- Carries the two buffers that stop a palletizing arm's links behind the shoulder.
- Datum: swivel axis, x forward, z 0 on top of the post that supports the plate.
- Post: top 77 × 125 mm with corners of 13 mm radius, centred at x 116, with two M16 threads at (136, ±42).
- Crank's buffer: 80 mm across, at (66, −72), pushes down with up to 70 kN.
- Lower arm's buffer: 100 mm across, at (70, 82), up to 110 kN.
- Both buffers have M16 studs 22 mm long.
- Cables rise between the buffers at (56, 2) and need 52 mm.
- An upright connector plate stands against the front edge at x 158; its two M6 screws lie at y ±26, z 12.7.
- Indoors; 300 a year.

Both buffers stand partly beyond the post, so the plate works in bending. The larger one's centre is 25 mm outside the post's rounded corner. Over the buffer's own width there, 87 mm, a thickness of 25.4 mm gives 110,000 × 25 / (87 × 25.4² / 6) = 294 MPa, below the 345 MPa at which S355 of this thickness yields.

The same thickness takes the whole 22 mm of each stud in its thread, and leaves room for M6 threads in the front edge.

The piece is flat, so it is laser-cut, then drilled and tapped in a jig. Its outline follows each buffer's full face and rounds the screws at 22 mm radius. Between the buffers it curves inward at 26 mm radius, which lets the cables pass.

The part in CadQuery (millimetres):

```python
"""Rear stop plate."""

import math
import cadquery as cq


def polar(length, angle, origin=(0, 0)):
    return (origin[0] + length * math.cos(math.radians(angle)), origin[1] + length * math.sin(math.radians(angle)))


PITCH = {3: 0.5, 4: 0.7, 5: 0.8, 6: 1, 8: 1.25, 10: 1.5, 12: 1.75, 16: 2, 20: 2.5, 24: 3}
TAP_DRILL = {3: 2.5, 4: 3.3, 5: 4.2, 6: 5, 8: 6.8, 10: 8.5, 12: 10.2, 16: 14, 20: 17.5, 24: 21}
CLEARANCE = {3: 3.4, 4: 4.5, 5: 5.5, 6: 6.6, 8: 9, 10: 11, 12: 13.5, 16: 17.5, 20: 22}
FLANGE_THREAD = 14
BUFFER_D = 80
LARGE_BUFFER_D = 100
STOP_PLATE_T = 25.4
REAR_STOP = {  # the first buffer is the crank's; a notch lets cables pass
    "screws": [(136, -42), (136, 42)],
    "buffers": [(66, -72), (70, 82)],
    "sizes": [BUFFER_D, LARGE_BUFFER_D],
    "notches": [(56, 2, -26)],
}
STOP_RIM = 22  # round a plate's screws
BREAK_SCREWS = [(-26, STOP_PLATE_T / 2), (26, STOP_PLATE_T / 2)]


def flank_normal(first, second):
    (x0, y0, r0), (x1, y1, r1) = first, second
    return math.degrees(math.atan2(y1 - y0, x1 - x0) - math.acos((r0 - r1) / math.hypot(x1 - x0, y1 - y0)))


def belt(circles):
    """The outline of a belt laid anticlockwise round circles (x, y, r); a negative r presses it in from outside."""
    spans = []
    for pair in zip(circles, circles[1:] + circles[:1]):
        spans.append([polar(r, flank_normal(*pair), (x, y)) for x, y, r in pair])
    outline = cq.Workplane("XY").moveTo(*spans[0][0])
    for (_, end), (after, _) in zip(spans, spans[1:] + spans[:1]):
        outline = outline.lineTo(*end).tangentArcPoint(after, relative=False)
    return outline.close()


def drill_depth(size, depth):
    return depth + math.ceil(3 * PITCH[size])


def stop_plate_outline(stop):
    buffers = [(*at, size / 2) for at, size in zip(stop["buffers"], stop["sizes"])]
    corners = [buffers[0], *stop["notches"], buffers[-1], *[(*at, STOP_RIM) for at in stop["screws"][::-1]]]
    return belt(corners[::-1])


def stop_plate(stop):
    return (
        stop_plate_outline(stop)
        .pushPoints(stop["screws"])
        .circle(CLEARANCE[16] / 2)
        .pushPoints(stop["buffers"])
        .circle(16 / 2)
        .extrude(STOP_PLATE_T)
    )


BREAK_FACE = cq.Workplane("YZ", origin=(REAR_STOP["screws"][0][0] + STOP_RIM, 0, 0))  # the rear stop plate's front edge

# blind tapped holes: the thread at its major diameter, and the tap drill's hole under it
result = (
    stop_plate(REAR_STOP)
    .copyWorkplane(BREAK_FACE)
    .pushPoints(BREAK_SCREWS)
    .hole(6, FLANGE_THREAD)
    .pushPoints(BREAK_SCREWS)
    .hole(TAP_DRILL[6], drill_depth(6, FLANGE_THREAD))
)
```
